In a weighing cell, a load post hangs on thin flexures that a jolt could break. Adjustable M4 cone-point screws, 25 mm long with lock nuts outside, stand close to conical seats in the post as stops against a jolt from any side, and this part holds two of them on one side. It sits on the front face of a frame cheek, 8 mm wide, with two M3 threads on its middle line, 7 mm above and below the datum. The stop screws' axes lie 10 mm in front of that face, 17 mm above and below the datum, and point sideways at the post, whose flank is 14 mm from the cheek's middle line. Moving parts come within 5 mm of that line on the inner side. Allow 30 N on either stop in a jolt. Two per cell make 40 a year.

The stops are useless if their holder shifts, so I make a solid block: 16 mm deep from the frame's face, 45 mm tall and 8 mm thick, like the cheek. That keeps it 1 mm clear of the moving parts. It is milled from 6061-T6 and anodised.

The two M4 threads go right through the 8 mm, which gives eleven turns for a fine setting, and leaves flat faces for the lock nuts. Two M3 screws run through the full 16 mm depth into the cheek, with 2.3 mm of wall on each side of their holes.

A jolt of 30 N sideways acts 10 mm from the frame, so it tips the block with 300 N mm about its edge, 4 mm from the screws. That is about 75 N on the two M3 screws together. A forward jolt pulls at the post's flank, 14 mm from the screws, and tips the block about its outer edge with 420 N mm: 105 N, or 135 N with the jolt itself, which is still slight. Each stop also stands 17 mm above or below the screws' middle, so a sideways jolt twists the block with 510 N mm. That puts up to 51 N across the nearer screw. Tightened to 1 kN, each screw holds about 150 N by friction (at 0.15), so the block doesn't shift. The holes through the edge are long for their width and are drilled in a jig.

The part in CadQuery (millimetres):

```python
"""Stop plate, laid flat: x runs forward from the stop screws' axes (the frame's face is at x = -10), y up from the brief's datum, z across the cheek's width."""

import cadquery as cq

CLEAR = {1.6: 1.8, 2: 2.4, 2.5: 2.9, 3: 3.4, 4: 4.5, 5: 5.5, 6: 6.6, 8: 9}

FRAME_HALF = 32
ROOM_HALF = 24
FRAME_Y = (-132, -10)
LOAD_DEPTH = 6
POST_LIMIT_Z = (24, 58)
STOP_PLATE_T, STOP_PLATE_L, STOP_PLATE_H, STOP_SCREW_Z = FRAME_HALF - ROOM_HALF, LOAD_DEPTH - FRAME_Y[1], 45, (34, 48)
STOP_PLATE_Z = sum(POST_LIMIT_Z) / 2

plate = (
    cq.Workplane("XY", origin=(FRAME_Y[1], -STOP_PLATE_H / 2, 0))
    .box(STOP_PLATE_L, STOP_PLATE_H, STOP_PLATE_T, centered=False)
    # M3 clearance holes, along x
    .copyWorkplane(cq.Workplane("YZ", origin=(LOAD_DEPTH, 0, STOP_PLATE_T / 2)))
    .pushPoints([(z - STOP_PLATE_Z, 0) for z in STOP_SCREW_Z])
    .hole(CLEAR[3])
    # M4 tapped holes for the stop screws, at nominal diameter
    .copyWorkplane(cq.Workplane("XY", origin=(0, 0, STOP_PLATE_T)))
    .pushPoints([(0, z - STOP_PLATE_Z) for z in POST_LIMIT_Z])
    .hole(4)
)

result = plate
```
